Please draw the small stop under a sliding drawer. It must end the opening travel and give two magnets something to hold.

Datum: the drawer's underside, midway between its two Ø5.5 holes, which lie at x ±10, y 0. M5 screws come down through them and reach 8 mm below the underside. When the drawer is fully open, a fixed bar's face stands at y −6, in front of this part, and contact must happen there. The bar reaches up to 1 mm below the drawer. Two Ø6 magnets sit in it at x ±14, 6 mm below the underside, 0.1 mm behind its face.

A fixed plate lies 12 mm below the drawer, and guide blocks begin at x ±46.5. A hard pull brings 100 N onto the stop. Quantity: 20 a year, indoors.

The magnets decide the material: it must be steel. C45, milled and blackened, also stands the knocks.

The block is 40 wide, so it covers both magnets, which reach out to x ±17. It is 10 high: that covers the magnets from 3 to 9 mm below the drawer and leaves 2 mm over the fixed plate. With 12 mm of depth centred on the screws, the front face falls at y −6, where the bar waits. Block and bar touch first, and the magnets stay 0.1 mm clear of the blow.

Two M5 threads run right through, which is simple to tap, and the screws use 8 of the 10 mm.

A pull of 100 N at the lower edge gives 100 × 10 = 1 N m. Against the rear edge, 6 mm from the screws, that is 167 N over two M5 screws.

CAD program (CadQuery, mm):

```python
"""Keeper."""

import cadquery as cq

KEEPER = (40, 12, 10)
KEEPER_SCREW_X = 10

keeper = (
    cq.Workplane("XY")
    .rect(KEEPER[0], KEEPER[1])
    .extrude(-KEEPER[2])
    .edges("|Z")
    .fillet(1)
    .faces(">Z")
    .workplane(origin=(0, 0, 0))
    .pushPoints([(x, 0) for x in (-KEEPER_SCREW_X, KEEPER_SCREW_X)])
    .hole(5)  # M5
)

result = keeper
```
